Guides one carbon brush of a small motor and connects it to its lead. Datum: the insulating plate is z = 0, the motor's axis is y = 0, and y runs outward.
- Commutator: radius 8 mm.
- Brush: 5 × 5 mm, 7 long, with its long edges chamfered by 0.3 mm, standing on the plate and sliding along y. Its copper shunt leaves the top at y = 14 and moves outward by 1 mm when the brush is held back.
- Coil spring: 4.8 mm outside, behind the brush; it needs a stop at y = 19.5 and gives 1.2 N.
- Two 2 mm rivets at x = ±5.7, y = 12.3.
- A surrounding metal wall at radius 21.5 must not be touched.
- Shunt and lead are soldered on, and carry up to 8 A.
- The brush must be replaceable from the commutator's side.
- 600 a year.

One strip of brass can be guide, spring stop and terminal together, because it forms easily, solders well and carries 8 A. The holder is laser-cut from 0.5 mm C260 and bent to a hat section.

The channel is 5.2 mm wide and high inside, which gives the brush 0.2 mm of play. It starts at y = 9.3, 1.3 mm off the commutator. The two flanges make the holder 18 mm wide, with room for the rivets and the solder joints beside them.

A slot 1.2 mm wide runs along the roof from the open end to y = 16. The shunt travels in it, and an old brush slides out with its shunt attached. At the back a 3 mm tab bends down and widens to a 6 mm seat for the spring's end coil. Its outer face is at y = 20. The flanges' outer corners come closest to the wall, at 0.8 mm.

CAD program (CadQuery, mm):

```python
"""Brush holder. A hat section that stands on z = 0 and runs out along y; a T-shaped tab closes its back and seats the whole end coil."""

import cadquery as cq

SHEET_THIN = 0.5  # thickness of the brass sheet
BRUSH_W = 5
BRUSH_H = 5
BRUSH_PLAY = 0.2
HOLDER_FROM, HOLDER_TO, HOLDER_W, HOLDER_BEND_R = 9.3, 18.6, 18, 0.4
HOLDER_TAB_W, HOLDER_TAB_H, HOLDER_TAB_AT = 3, 5.6, 19.5
SPRING_SEAT_W, SPRING_SEAT_H = 6, 4.4
SHUNT_SLOT_W = 1.2
SHUNT_SLOT_END = 16
RIVET_HOLE = 2.2
RIVET_AT = (5.7, 12.3)


def rivet_places():
    return [(i * RIVET_AT[0], j * RIVET_AT[1]) for j in (1, -1) for i in (1, -1)]


t, r = SHEET_THIN, HOLDER_BEND_R
inside, roof = (BRUSH_W + BRUSH_PLAY) / 2, BRUSH_H + BRUSH_PLAY
outside, top = inside + t, roof + t
tab_foot = top - HOLDER_TAB_H

# hat section: inner bends first, then outer bends
holder = (
    cq.Workplane("XZ", origin=(0, HOLDER_FROM, 0))
    .polyline([
        (-HOLDER_W / 2, 0), (-inside, 0), (-inside, roof), (inside, roof), (inside, 0), (HOLDER_W / 2, 0),
        (HOLDER_W / 2, t), (outside, t), (outside, top), (-outside, top), (-outside, t), (-HOLDER_W / 2, t),
    ])
    .close()
    .extrude(-(HOLDER_TO - HOLDER_FROM))
)
holder = (
    holder.edges("|Y")
    .filter(lambda e: abs(e.Center().x) < outside + t and t / 2 < e.Center().z < roof + t / 2)
    .fillet(r)
)
holder = (
    holder.edges("|Y")
    .filter(lambda e: abs(e.Center().x) < outside + t and not t / 2 < e.Center().z < roof + t / 2)
    .fillet(r + t)
)

# tab, bent down behind the brush
tab = (
    cq.Workplane("YZ")
    .polyline([
        (HOLDER_TO, roof), (HOLDER_TAB_AT, roof), (HOLDER_TAB_AT, tab_foot),
        (HOLDER_TAB_AT + t, tab_foot), (HOLDER_TAB_AT + t, top), (HOLDER_TO, top),
    ])
    .close()
    .extrude(HOLDER_TAB_W / 2, both=True)
)
tab = tab.edges(cq.selectors.NearestToPointSelector((0, HOLDER_TAB_AT, roof))).fillet(r)
tab = tab.edges(">Y and >Z").fillet(r + t)

spring_seat = (
    cq.Workplane("XY", origin=(0, HOLDER_TAB_AT, tab_foot))
    .box(SPRING_SEAT_W, t, SPRING_SEAT_H, centered=(True, False, False))
)

shunt_slot = (
    cq.Workplane("XY", origin=(0, 0, roof + t / 2))
    .slot2D(2 * SHUNT_SLOT_END, SHUNT_SLOT_W, 90)
    .extrude(t, both=True)
)
rivet_holes = cq.Workplane("XY").pushPoints(rivet_places()[:2]).circle(RIVET_HOLE / 2).extrude(t)

result = holder.union(tab).union(spring_seat).cut(shunt_slot).cut(rivet_holes)
```
